Each corner of our inspection vehicle shows a green status light that must be seen from the side and from the end. Please design the cover that spreads the light of the LED strip behind the body panel.

Seen from above, with the vehicle's centre as datum, the panel's outer skin runs through (360, 456), (360, 498), (244, 570) and (199, 570) mm, with an outside bend radius of 4 mm. Three slots, each 10 mm high and centred on one height, pierce its straights and stop 9 mm short of every bend and end. The opposite corner is the mirror image.

The cover may stand out 5 mm at most. It has to keep dripping water out of the slots and survive wiping down. There are four corners on each of 50 vehicles, so 200 a year.

One strip that follows the skin round both bends covers all three slots without a joint. At 200 a year a mould for this shape doesn't pay, so it is printed in translucent resin, which also scatters the light.

The strip is 3 mm thick, and its back has the panel's own 4 mm radius at the bends, so it lies close all along. At 22 mm high it leaves 6 mm above and below each slot for a continuous line of adhesive. The bond holds it and keeps the water out, with no screw holes. Both ends are bevelled by 1.5 mm so that a cloth doesn't catch.

The section is the same above and below its middle. Turned upside down, the piece fits the mirrored corner, and one print file serves all four.

The model, in FreeCAD:

```python
"""Light lens."""

import FreeCAD as App
import Part
from FreeCAD import Vector

HALF_W, HALF_L = 360, 570
CORNER_X, CORNER_Y = 116, 72  # the cut-off corners
PANEL_T, PANEL_BEND = 2, 2
SEAM_Y, SEAM_GAP = 393, 1  # where side and end panels meet
LIGHT_H = 22
LIGHT_T = 3
LIGHT_X = 199
LIGHT_Y = 456

SKIN = [
    Vector(HALF_W, SEAM_Y + SEAM_GAP / 2, 0),
    Vector(HALF_W, HALF_L - CORNER_Y, 0),
    Vector(HALF_W - CORNER_X, HALF_L, 0),
    Vector(0, HALF_L, 0),
]  # half an end panel, from above


def inset(line, by):
    """A line of straights that runs anticlockwise, moved inward."""
    normals = [Vector(a.y - b.y, b.x - a.x, 0).normalize() for a, b in zip(line, line[1:])]
    shifts = [normals[0]]
    for a, b in zip(normals, normals[1:]):
        shifts.append((a + b) * (1 / (1 + a.dot(b))))
    shifts.append(normals[-1])
    return [p + s * by for p, s in zip(line, shifts)]


def strip(line, outer, inner, height, ends=0):
    """A strip, centred on z = 0, that follows the panels' skin between two depths, round at the bends; ends bevels its outer face."""
    outside, inside = inset(line, outer), inset(line, inner)
    for end, next_ in ((0, 1), (-1, -2)):
        along = (outside[next_] - outside[end]).normalize()
        outside[end] = outside[end] + along * ends
    points = outside + inside[::-1]
    plan = Part.Face(Part.makePolygon(points + points[:1]))
    plan.translate(Vector(0, 0, -height / 2))
    solid = plan.extrude(Vector(0, 0, height))
    for points, depth in ((outside, outer), (inside, inner)):
        bends = [e for e in solid.Edges if any(e.CenterOfMass.distanceToPoint(p) < 0.01 for p in points[1:-1])]
        solid = solid.makeFillet(PANEL_BEND + PANEL_T - depth, bends)
    return solid


LIGHT_LINE = [Vector(HALF_W, LIGHT_Y, 0), *SKIN[1:3], Vector(LIGHT_X, HALF_L, 0)]

result = strip(LIGHT_LINE, -LIGHT_T, 0, LIGHT_H, ends=1.5)
Part.show(result)
```
